A cabinet door is held open by a flat steel stay, 5 mm thick, whose 8.4 mm slot slides along a fixed upright screw and ends in an eye 13.4 mm wide and 20 mm long; this part sits on that screw and catches the eye when the door is fully open, until a finger lifts the stay. The screw hangs from a bar and has a shoulder 8 mm in diameter and 12 mm long above a 13 mm head; counted down from the bar, the stay needs the first 6 mm to slide in. Wind of 150 N at the door's lock, 438 mm from the hinge, pushes the stay with about 950 N on its arm of 69 mm. The cabinet stands outdoors and is sometimes opened in rain; 150 a year.

The catch must let the slot slide over it and then fill the eye. I make it a stepped ring, 6 mm high, which takes up what the stay leaves of the shoulder.

Its upper part is 13 mm in diameter and 4 mm high. The stay slides on its top face, and at the end the eye drops over it with 0.4 mm of play. The slot is only 8.4 mm wide, so it can't pass, and the door stays open. The slot's mouth leaves 4.6 mm of the collar's width to bear on, over 3.5 mm of its height, so 950 N make 59 MPa. A 0.5 mm chamfer helps the eye to find its way down.

Below is a rim, 20 mm in diameter and 2 mm thick. Without it the 13.4 mm eye would fall past the screw's 13 mm head. The bore is 8.1 mm, a close fit on the shoulder.

All of it is round, so it is turned, drilled and parted off from bar, then tumbled. Stainless 303 cuts easily and has no coating that the stay could scrape off.

CAD program (build123d, mm):

```python
"""Stay collar. z = 0 is the rim's upper face, 10 mm below the bar; z points up to the bar."""

from collections import namedtuple
from build123d import *

Stay = namedtuple("Stay", "door_x body_x w t pin shoulder thread bar_w tap collar_d collar_h rim_d eye_l")
CABINET_STAY = Stay(door_x=-110, body_x=-280, w=18, t=5, pin=8, shoulder=6, thread=11, bar_w=12, tap=18, collar_d=13, collar_h=4, rim_d=20, eye_l=20)
COLLAR_RIM_T = 2


def discs(plane, spots, d):
    with BuildSketch(plane) as outline:
        with Locations(*spots):
            Circle(d / 2)
    return outline.sketch


def disc(plane, d, at=(0, 0)):
    return discs(plane, [at], d)


def top(z=0):
    """The plane at z that looks up; its axes are x and y."""
    return Plane.XY.offset(z)


PIN_CHAMFER = 0.5
size = CABINET_STAY

with BuildPart() as collar:
    extrude(disc(top(), size.rim_d), -COLLAR_RIM_T)
    extrude(disc(top(), size.collar_d), size.collar_h)
    chamfer(collar.edges().group_by(Axis.Z)[-1], PIN_CHAMFER)
    Hole((size.pin + 0.1) / 2)

result = collar.part
```
